At the ends of their travel a robot's arm joints should meet a cushion and not bare metal. Four of the six places are pockets in a casting, 42 x 34 mm with 3 mm corners and 4 mm deep, where a flat face closes with up to 50 kN, at the worst stop over only 32 x 18 mm at a corner of the pad; the other two are flat pads of 42 x 34 mm that see 11 kN from a casting's square edge, and one pattern should serve all six, or 6,000 a year, among gear grease and weld dust.

A plain rectangle cut from sheet suits both kinds of seat, and a steel-rule die makes 6,000 a year cheaply. Nitrile rubber stands the grease.

At 40 x 32 mm with 2 mm corners, the pad has 1 mm of room on every side of the pocket. It is 6 mm thick, so 2 mm stands out to meet the other face first. Rubber keeps its volume: after about half a millimetre of squeeze it has filled the pocket, and from then on it is much harder, though it can still rise where the stop leaves the pocket uncovered. The pocket's walls keep it from being pushed out sideways. Glue holds every pad to its seat, and on the two flat seats nothing else does.

The full 50 kN on 32 x 18 mm makes 50 000 / 576 = 87 MPa, which is a lot for rubber even when enclosed, and here part of the pocket is open. This needs a press test with a face that covers the same corner, as the rubber may give way until metal meets metal. The pad softens contact and spreads the drive's force. It is too thin to absorb a joint arriving at full speed.

On the two flat seats the pad needs a flat face to meet it. As designed, the moving casting still lands there with a square edge, 3 mm from the pad's side, and 11 kN on that line can cut the rubber through to the metal. The designer of that casting, the wrist's swing housing, is therefore asked to fill in behind the edge, with a flat face of 29 x 40 mm that lies on the pad at the stop. It reaches from the edge to the pad's far side, along the pad's whole length, and the load on it makes 11 000 / 1160 = 9.5 MPa. No walls hold the rubber in there, so the press test must take in a flat seat too. The two flat seats are not right until the casting has this face, and it must have it before the robot is made.

CAD program (CadQuery, mm):

```python
"""Buffer."""

import cadquery as cq

BUFFER = (40, 32, 6)


result = (
    cq.Workplane("XY")
    .box(*BUFFER, centered=(True, True, False))
    .edges("|Z")
    .fillet(2)
)
```
